Cover the port side of an unmanned helicopter's rear body. Coordinates: x to port and y aft from the mast's axis, z up from the cross tubes, mm.

1. A mirrored cover meets it at x 0 and is glued to it. The front cover, also of plastic sheet, is held by posts at y -310 and ends at y -10.
2. Two posts with M5 threads hold it, on the lines (y 357, z 217) and (y 353, z 42). They can be cut to length.
3. The frame plates' outer faces are at x 84.
4. A fuel tank stands through the side, from y -145 to 245 and z 57 to 296. Its filler cap, 76 across at y 38, reaches z 331.
5. The boom, 38 across at z 168, leaves at the rear.
6. Rotating links sweep a radius of 55 round the mast up to z 470.
7. The belly stays open for cooling air and access.
8. Rain, sun and rotor wash; red.
9. 40 a year.

Sun and rain point to ASA, and 40 a year suit sheet formed over a plug. The part is pulled off sideways, so crown and keel slope by 2° and nothing undercuts.

The wall is 1.5 mm; its double curve gives the stiffness. The cover runs from y -7, a 3 mm gap behind the front one, to y 644. The sun sets that gap. The two covers' posts stand 665 mm apart; from 20 to 60 °C that length of ASA grows by 665 × 0.000095 × 40 = 2.5 mm and the aluminium frame by 0.6 mm at most. With a gap of 1 mm the covers would meet and push on each other; 3 mm stays open by 0.5 mm even if the frame stays cool.

Over the mast it rises into a quarter of a collar that ends at z 468. Its inside is about 61 mm from the axis at the narrowest, 6 mm clear of the links.

At each post a conical dimple gives a flat seat 16 mm across with a 5.5 mm hole, so the screw does not pull on a curved skin.

All openings are routed after forming. The side cut frees the belly and passes 5 mm behind the tank. A notch at the rear, 48 mm wide with its mirrored half, clears the boom by 5 mm on each side and is open upward. The shell is painted red.

CAD program (build123d, mm):

```python
"""Tail shell port."""

import math
from bisect import bisect
from functools import cache
from itertools import accumulate
from build123d import *

CLEAR = {3: 3.4, 4: 4.5, 5: 5.5, 6: 6.6, 8: 9, 10: 11}
PLATE_X = 82
PLATE_T = 2
SHELL_WALL = 1.5
SHELL_ROWS = [
    (-780, 66, 136, 162, 149, 2.6), (-774, 90, 121, 177, 149, 3), (-755, 106, 96, 200, 149, 3.5), (-725, 116, 76, 226, 149, 3.8),
    (-680, 123, 56, 258, 150, 4), (-600, 130, 24, 305, 152, 4), (-520, 134, -4, 345, 155, 4), (-410, 139, -34, 386, 160, 4),
    (-300, 142, -50, 412, 165, 4), (-200, 143, -56, 428, 168, 4), (-100, 143, -58, 436, 170, 4), (0, 142, -58, 435, 170, 4),
    (110, 139, -56, 423, 170, 4), (225, 133, -48, 398, 170, 4), (355, 123, -34, 350, 170, 4), (440, 114, -10, 312, 172, 4),
    (505, 106, 32, 278, 174, 4), (570, 97, 98, 238, 177, 4), (620, 88, 150, 205, 180, 3.4), (644, 77, 168, 193, 181, 2.7)]
SHELL_DRAFT, TIP_DRAFT, SHELL_STEP, SHELL_POINTS = 2, 6e-5, 14, 48
SEAM_Y, SEAM_GAP, KEEL_X = -10, 3, 0.07  # the gap lets both covers grow in the sun
CHEEK_AT, CHEEK_HALF, CHEEK_RISE, CHEEK_BLEND = (-98, 172), (545, 178), 37, 46
BLISTER_Y, BLISTER_Z, BLISTER_RISE = (-430, -190, -120, -30), (0, 116, 182), 50
COLLAR_FOOT, COLLAR_TOP, COLLAR_RIM = (390, 85, 133), (480, 59, 107), 468  # height, half width, half length
BELLY_CUT = [(-680, -90), (-680, 68), (-584, 40), (-474, 28), (-150, 20), (-148, 110), (-150, 350), (-20, 352), (40, 346), (90, 336),
             (140, 318), (170, 300), (250, 300), (250, 20), (410, 20), (445, 28), (500, 62), (560, 122), (596, 148), (660, 148), (660, -90)]
FAN_WINDOW, BOOM_NOTCH, TRIM_R = (73, -690, -426), (24, 600), 4
TOP_VENT_Y, TOP_VENT_X, TOP_VENT_W = range(-380, -219, 16), (10, 56), 7
SIDE_GRILLE_AT, SIDE_GRILLE_D, SIDE_GRILLE_TURN = (163, -512, 174), 112, 3
FRONT_POSTS, REAR_POSTS, SEAT_D = [(168, -313, 296), (168, -308, 46)], [(149, 357, 217), (109, 353, 42)], 16
PORT = (1, 0, 0)
UP = (0, 0, 1)
PLATE_OUT = PLATE_X + PLATE_T


def polar(r, angle):
    return r * math.cos(math.radians(angle)), r * math.sin(math.radians(angle))


def block(x, y, z, mode=Mode.ADD):
    with Locations((min(x), min(y), min(z))):
        Box(*(abs(b - a) for a, b in (x, y, z)), align=Align.MIN, mode=mode)


def ease(t):
    t = min(max(t, 0), 1)
    return t * t * (3 - 2 * t)


def swell(y, z):
    """How far the cheek and, on the nose shell only, a blister stand out of the shell's side."""
    u, v = (y - CHEEK_AT[0]) / CHEEK_HALF[0], math.hypot((z - CHEEK_AT[1]) / CHEEK_HALF[1], 0.1)
    inside = (1.03 - u * u - v**1.5) / math.hypot(2 * u / CHEEK_HALF[0], 1.5 * v**0.5 / CHEEK_HALF[1])
    (y0, y1, y2, y3), (z0, z1, z2) = BLISTER_Y, BLISTER_Z
    blister = ease((y - y0) / (y1 - y0)) * ease((y3 - y) / (y3 - y2)) * ease((z - z0) / (z1 - z0)) * ease((z2 - z) / (z2 - z1))
    return CHEEK_RISE * ease(inside / CHEEK_BLEND + 0.2) + BLISTER_RISE * blister


def even_rows(rows):
    """Rows at even steps, on curves that pass through the given ones without overshoot."""
    steps = [math.hypot(b[0] - a[0], max(abs(v - u) for u, v in zip(a[1:4], b[1:4]))) for a, b in zip(rows, rows[1:])]
    rates = [[(v - u) / h for u, v in zip(a, b)] for a, b, h in zip(rows, rows[1:], steps)]
    slopes = [rates[0], *([2 * p * q / (p + q) if p * q > 0 else 0 for p, q in zip(a, b)] for a, b in zip(rates, rates[1:])), rates[-1]]
    run, out = [0, *accumulate(steps)], []
    count = round(run[-1] / SHELL_STEP)
    for i in range(count + 1):
        k = min(bisect(run, run[-1] * i / count) - 1, len(steps) - 1)
        h, t = steps[k], (run[-1] * i / count - run[k]) / steps[k]
        out.append([(1 + 2 * t) * (1 - t) ** 2 * a + t * (1 - t) ** 2 * h * p + t * t * (3 - 2 * t) * b + t * t * (t - 1) * h * q
                    for a, b, p, q in zip(rows[k], rows[k + 1], slopes[k], slopes[k + 1])])
    return out


def shell_section(y, half, bottom, top, mid, fullness):
    """Points of the port half of one section, from the crown to the keel."""
    fine = []
    for k in range(801):
        turn = math.pi * ease(k / 800)
        out, up = abs(math.sin(turn)) ** (2 / fullness) * (0 < k < 800), math.cos(turn)
        high = (top - mid if up > 0 else mid - bottom) - math.tan(math.radians(SHELL_DRAFT)) * half * out
        fine.append(complex(half * out, mid + math.copysign(high * abs(up) ** (2 / fullness), up)))
    run, points = [0, *accumulate(math.hypot((b - a).real / half, 2.5 * (b - a).imag / (top - bottom)) for a, b in zip(fine, fine[1:]))], []
    for k in range(SHELL_POINTS + 1):
        i = min(bisect(run, run[-1] * k / SHELL_POINTS) - 1, 799)
        p = fine[i] + (fine[i + 1] - fine[i]) * (run[-1] * k / SHELL_POINTS - run[i]) / (run[i + 1] - run[i])
        points.append(Vector(p.real + swell(y, p.imag) * ease(2 * p.real / half - 0.8), y, p.imag))
    return points


@cache
def shell_grid(wall):
    """The sections of the outside or, with a wall, of the inside."""
    if not wall:
        return [shell_section(*row) for row in even_rows(SHELL_ROWS)]
    outside, inside = shell_grid(0), []
    for fore, row, aft in zip(outside[:1] + outside, outside, outside[1:] + outside[-1:]):
        inside.append([])
        for k, (above, p, below) in enumerate(zip(row[:1] + row, row, row[1:] + row[-1:])):
            along = aft[k] - fore[k]
            sink = along.cross(below - above).normalized() * wall
            if row is fore or row is aft:  # under the flat tips
                sink += along * ((wall if row is fore else -wall) - sink.Y) / along.Y
            inside[-1].append(p + (sink.X * (0 < k < SHELL_POINTS), sink.Y, sink.Z))
    return inside


def shell_wire(points, flat):
    """A closed section; it leans toward the mast, so that the tips have draft."""
    points = [Vector(p.X, (points[0] if flat else p).Y * (1 - p.X * TIP_DRAFT), p.Z) for p in points]
    return Wire([Edge.make_spline(points, parameters=list(range(len(points)))), Edge.make_line(points[-1], points[0])])


def side_grille_plane():
    return Plane(SIDE_GRILLE_AT, x_dir=(0, 0, 1), z_dir=(*polar(1, -SIDE_GRILLE_TURN), 0))


@cache
def shell_body(nose, wall=0, past=0):
    """The port half of the nose or tail shell as a solid; with a wall, the room inside it; past: beyond seam and collar."""
    sections = [s for s in shell_grid(wall) if (s[0].Y < SEAM_Y + 65 if nose else s[0].Y > SEAM_Y - 65)]
    seats = [(Plane(p, z_dir=PORT), SEAT_D, 18) for p in (FRONT_POSTS if nose else REAR_POSTS)] + [(side_grille_plane(), SIDE_GRILLE_D + 4, 45)] * nose
    with BuildPart() as body:
        for z, half, long in (COLLAR_FOOT, COLLAR_TOP):
            with BuildSketch(Plane.XY.offset(z)):
                SlotOverall(2 * (long - wall), 2 * (half - wall), rotation=90)
                split(bisect_by=Plane.YZ)
        loft()
        add(Solid.make_loft([shell_wire(s, s is sections[0] or s is sections[-1]) for s in sections]), clean=False)
        add([Solid.make_cone((d + wall) / 2, (d + wall) / 2 + flare, 30, seat.offset(-wall)) for seat, d, flare in seats], mode=Mode.SUBTRACT, clean=False)
        dimples = body.faces().filter_by(GeomType.CONE).filter_by(lambda f: f.center().X > PLATE_OUT)
        fillet(dimples.edges().filter_by(GeomType.BSPLINE), 4 - wall)
        end = SEAM_Y + past if nose else SEAM_Y + SEAM_GAP - past
        block((KEEL_X - past, 300), sorted((end, -900 if nose else 900)), (-100, COLLAR_RIM + past), Mode.INTERSECT)
    return body.part


@cache
def shell_blank(nose):
    """The half as formed: its outside and inside, closed by their rims."""
    faces, rims = [], {}
    for body in (shell_body(nose), shell_body(nose, SHELL_WALL)):
        for face in body.faces():
            at = face.center() if face.geom_type == GeomType.PLANE else Vector(1, 99, 0)
            rim = "keel" if abs(at.X - KEEL_X) < 0.01 else "seam" if abs(at.Y - SEAM_Y) < 2 * SEAM_GAP else "collar" if at.Z > COLLAR_RIM - 0.01 else None
            (rims.setdefault(rim, []) if rim else faces).append(face)
    return Solid(Shell(faces + [f for outer, inner in rims.values() for f in outer.cut(inner).faces()])).fix()


def shell_top_cuts(nose):
    """What is routed from above: fan window and vent slots, or the boom's notch."""
    with BuildSketch() as cuts:
        if nose:
            half, front, rear = FAN_WINDOW
            with Locations((0, (front + rear) / 2)):
                RectangleRounded(2 * half, rear - front, TRIM_R)
            with Locations(*[(sum(TOP_VENT_X) / 2, y) for y in TOP_VENT_Y]):
                SlotOverall(TOP_VENT_X[1] - TOP_VENT_X[0], TOP_VENT_W)
        else:
            with Locations((0, BOOM_NOTCH[1] + 40)):
                RectangleRounded(2 * BOOM_NOTCH[0], 80, 3 * TRIM_R)
    return cuts.sketch


def shell_side_cuts(nose):
    """What is routed from the side: open belly, tank window and, on the nose shell only, a round air inlet."""
    with BuildSketch() as cuts:
        Polygon(*BELLY_CUT[::-1], align=None)
        fillet(cuts.vertices(), 2 * TRIM_R + 3)
        if nose:
            with Locations(SIDE_GRILLE_AT[1:]):
                Circle(SIDE_GRILLE_D / 2 - 6)
    return cuts.sketch


@cache
def shell_half(nose):
    cuts = [*extrude(Plane.YZ.offset(-5) * shell_side_cuts(nose), 300, dir=PORT).solids(),
            *extrude(Plane.XY.offset(140) * shell_top_cuts(nose), 320, dir=UP).solids(),
            *[Solid.make_cylinder(CLEAR[5] / 2, 8, Plane((x - 4, y, z), z_dir=PORT)) for x, y, z in (FRONT_POSTS if nose else REAR_POSTS)]]
    blank = shell_blank(nose)
    with BuildPart() as shell:
        add(blank, clean=False)
        add(cuts, mode=Mode.SUBTRACT, clean=False)
    return shell.part


result = shell_half(False)
```
